A gear is pressed onto the end of a tow tractor's wheel axle. One M10 countersunk screw in the axle's end is to keep it there; design what goes between screw and gear.

Datum is the gear hub's end face. The hub is 42 mm across. Its bore is 28 mm, opening to 29 at the face, and two keyways reach out to a radius of 17.3 mm. The axle ends 0.5 mm below the face. Another gear turns across the axle's end, 9 mm above the face, and nothing may touch it.

In sharp turns the tyre can pull the axle out of the gear with 1,800 N. Everything runs in gear oil. One per tractor, 120 a year.

Only 9 mm are free, so the screw's head has to sink in completely. An M10 countersink is 22.4 mm wide and 5.7 mm deep here. A thickness of 7 mm leaves 1.3 mm of straight 11 mm hole below it, and keeps the flush head 2 mm from the turning gear.

The washer is 40 mm across. It rests on the hub from 29 mm outward, covers the ends of both keyways, and stays inside the hub's edge. As the axle ends 0.5 mm lower, the screw's pull goes into the gear.

A clamping force of 5 kN is ample against 1,800 N. Round a 29 mm circle, 7 mm thick, it shears the washer with 5,000 / 638 = 8 MPa. So free-cutting steel will do, turned, bored and parted from bar, then faced. In oil it needs no coating.

The part in build123d (millimetres):

```python
"""Axle washer."""

from build123d import *

CLEAR = {3: 3.4, 4: 4.5, 5: 5.5, 6: 6.6, 8: 9, 10: 11, 12: 13.5}
SINK = 2.24  # countersunk head, in diameters


def outline(points):
    """A polygon; a third number rounds that corner."""
    with BuildSketch() as sketch:
        Polygon(*[p[:2] for p in points], align=None)
        for x, y, *r in points:
            if r and r[0]:
                fillet(sketch.vertices().sort_by_distance((x, y, 0))[0], r[0])
    return sketch.sketch


def profile(points):
    """Half section of a round piece from (diameter, z) or (diameter, z, radius)."""
    return Plane.XZ * outline([(d / 2, *rest) for d, *rest in points])


AXLE_WASHER = 7
m = 10
outside = 40
thickness = AXLE_WASHER

with BuildPart() as part:
    revolve(profile([(CLEAR[m], 0), (outside, 0), (outside, thickness), (SINK * m, thickness), (CLEAR[m], thickness - (SINK * m - CLEAR[m]) / 2)]), Axis.Z)

result = part.part
```
